- Carries one driven wheel of an 86 kg robot and slides upright on two fixed 12 mm shafts, 96 mm apart fore and aft.
- Datum: axle centre height, midway between the shafts; outboard is toward the wheel.
- Bushes: two on each shaft, 21 × 30 mm, bonded in.
- Axle: 17 mm, with level flats 14 mm apart from 9 mm inboard to 15 mm outboard. A flat cap, 46 mm long, clamps it from below with two M6, 15 mm fore and aft, 3 mm outboard.
- Spring seat: 30 mm flange with a central M6, 59 mm up.
- Stop rings, 25 mm across, on the shafts: faces 1 mm and 96 mm up. Free travel is 10 mm down and about 2 mm up.
- The part below the stops passes a 54 mm long opening.
- Load: up to 844 N on the tyre, 53 mm outboard, and 15 N m of motor torque.
- 600 a year; damp floors.

An overhung wheel tries to tip its slide, so the bushes must sit far apart in holes that are truly parallel. I mill the carrier from 30 mm aluminium bar, which stays light on the wheel's side of the spring.

Each wing has one 21.1 mm hole right through, reamed, with a bush at each end. The bush centres are then 53 mm apart. The worst load gives 844 × 53 / 53 = 844 N, shared by two shafts: about 420 N on a bush. Full motor torque adds a smaller force fore and aft. The wings leave 4.45 mm of metal all round the holes.

Their undersides lie 11 mm above the axle, which gives the 10 mm of droop. Between them a 66 mm notch lets the spring stand low.

The foot is 46 mm wide and passes its opening with 4 mm each side. It has a flat-roofed seat, 17.05 mm wide, that keeps the axle square to the shafts. The foot ends 0.8 mm above the cap, so the screws clamp the flats and not the foot.

The model, in CadQuery:

```python
"""Wheel carrier. Its origin lies under the axle's seat; the wheel is toward +x."""

from math import radians, tan
import cadquery as cq

PITCH = {3: 0.5, 4: 0.7, 5: 0.8, 6: 1, 8: 1.25, 10: 1.5, 12: 1.75}
CASTER_H = 68
PLATE_T = 8
PLATE_TOP = CASTER_H + PLATE_T
WHEEL_D = 170
AXLE_Z = WHEEL_D / 2
BEARING_BORE = 17
AXLE_FLAT = 14
GUIDE_X = 147
GUIDE_Y = 48
DROOP = 10
BUSH_HOLE = 21.1
SLIDE, SLIDE_FOOT, SLIDE_NOTCH, SLIDE_SEAT_Z = (30, 126, 100), 46, 66, 144  # the wheel carrier's bar, its foot, and its notch for the spring
CAP_X = 150
CAP_SCREW_Y = 15
CAP_GAP = 0.8
DROOP_STOP_H = 10


def blind_threads(body, places, m, depth):
    """Tapped holes into the faces that the places look out of; the drill goes three pitches further."""
    r, deeper = (m - PITCH[m]) / 2, depth + 3 * PITCH[m]
    hole = (
        cq.Workplane("XZ")
        .polyline([(0, 1), (m / 2, 1), (m / 2, -depth), (r, -depth), (r, -deeper), (0, -deeper - r * tan(radians(31)))])
        .close()
        .revolve(360, (0, 0, 0), (0, 1, 0))
    )
    for place in places:
        body = body.cut(cq.Workplane(obj=hole.val().moved(cq.Location(place))))
    return body


SLIDE_Z = AXLE_Z - AXLE_FLAT / 2 + CAP_GAP  # underside of the wheel carrier
SLIDE_STEP = PLATE_TOP + DROOP_STOP_H + DROOP - SLIDE_Z  # from there up to its wings
AXLE_SEAT = (BEARING_BORE + 0.05, AXLE_FLAT - CAP_GAP)  # it holds the axle square to the shafts

w, l, h = SLIDE
floor, sit = SLIDE_SEAT_Z - SLIDE_Z, (True, True, False)
carrier = (
    cq.Workplane("XY")
    .box(w, SLIDE_FOOT, h, centered=sit)
    .union(cq.Workplane("XY", origin=(0, 0, SLIDE_STEP)).box(w, l, h - SLIDE_STEP, centered=sit))
    .cut(cq.Workplane("XY", origin=(0, 0, floor)).box(w, SLIDE_NOTCH, h, centered=sit))
    .cut(cq.Workplane("XY").box(w, *AXLE_SEAT, centered=sit))
    .cut(cq.Workplane("XY").pushPoints([(0, -GUIDE_Y), (0, GUIDE_Y)]).circle(BUSH_HOLE / 2).extrude(h))  # H7
)
carrier = blind_threads(carrier, [cq.Plane((CAP_X - GUIDE_X, y, 0), (1, 0, 0), (0, 0, -1)) for y in (-CAP_SCREW_Y, CAP_SCREW_Y)], 6, 17)
carrier = blind_threads(carrier, [cq.Plane((0, 0, floor), (1, 0, 0), (0, 0, 1))], 6, 12)

result = carrier
```
